At each rear corner, the robot carries an ultrasonic sensor that looks straight down and finds the edge of the solar array. Design its holder. We need 400 a year.

It goes on the outside of the rear wall, under the heads of two M6 hexagon screws, one 33 mm above the other, that already hold the wall to a 30 mm wide post. The heads are 4 mm high. The sensor is an M12 x 1 tube, 55 mm long and 20 g, held by two nuts, 17 mm across flats and 4 mm high. Its axis must be 15 mm behind the wall, and its lower face 37 mm below the lower screw. The nuts clamp it wherever you hold it. A wiper hangs behind; keep within 35 mm of the wall. It gets sprayed, and the odd knock.

The load is a 20 g sensor, so a simple angle of 2 mm sheet will do: 5052 aluminium, laser-cut, bent once and anodised. It borrows the two wall screws and needs no holes of its own in the body.

The upright leg is 28 mm wide, within the post's 30 mm, and 64 mm high, with two 6.6 mm holes. The shelf's underside lies 21 mm below the lower screw. That leaves room for the upper nut under the screw's head, and the sensor hangs 16 mm below the shelf.

At 15 mm from the wall, a corner of the nut comes to 15 - 9.8 = 5.2 mm. The bend ends at 4 mm, so the nut lies flat. The shelf is 27 mm deep: the whole nut is supported, and it stays 8 mm inside the limit.

The sensor hole is 12.5 mm, plain, because two nuts set the height.

The part in FreeCAD (millimetres):

```python
"""Sensor bracket. Hangs on a rear post's two screws; its back is x = 0, its underside z = 0."""

import math

import FreeCAD as App
import Part
from FreeCAD import Vector

SHEET = 2
CLEAR = {3: 3.4, 4: 4.5, 5: 5.5, 6: 6.6, 8: 9, 10: 10.5}  # clearance holes
BODY_X = 323
SHIM_W = 28
BOLT_PITCH = 33
POST_SCREW_Z = (100 - BOLT_PITCH, 100)
SENSOR_D = 12
REAR_SENSOR_X = 338
SHELF_Z = 46
SHELF_L = 27
SHELF_H = 64


def folded(height, length, t, r, y):
    """Section of a folded sheet: an L with its outer faces on x = 0 and z = 0, bent to the inner radius r."""
    c = r + t  # centre of the bend, in x and z
    outer = c - (r + t) * math.sqrt(0.5)
    inner = c - r * math.sqrt(0.5)
    edges = [
        Part.LineSegment(Vector(0, y, height), Vector(0, y, c)).toShape(),
        Part.Arc(Vector(0, y, c), Vector(outer, y, outer), Vector(c, y, 0)).toShape(),
        Part.LineSegment(Vector(c, y, 0), Vector(length, y, 0)).toShape(),
        Part.LineSegment(Vector(length, y, 0), Vector(length, y, t)).toShape(),
        Part.LineSegment(Vector(length, y, t), Vector(c, y, t)).toShape(),
        Part.Arc(Vector(c, y, t), Vector(inner, y, inner), Vector(t, y, c)).toShape(),
        Part.LineSegment(Vector(t, y, c), Vector(t, y, height)).toShape(),
        Part.LineSegment(Vector(t, y, height), Vector(0, y, height)).toShape(),
    ]
    return Part.Face(Part.Wire(edges))


bracket = folded(SHELF_H, SHELF_L, SHEET, SHEET, -SHIM_W / 2).extrude(Vector(0, SHIM_W, 0))
bracket = bracket.cut(Part.makeCylinder(SENSOR_D / 2 + 0.25, SHEET, Vector(REAR_SENSOR_X - BODY_X, 0, 0)))
for z in POST_SCREW_Z:
    bracket = bracket.cut(Part.makeCylinder(CLEAR[6] / 2, SHEET, Vector(0, 0, z - SHELF_Z), Vector(1, 0, 0)))

result = bracket
Part.show(result)
```
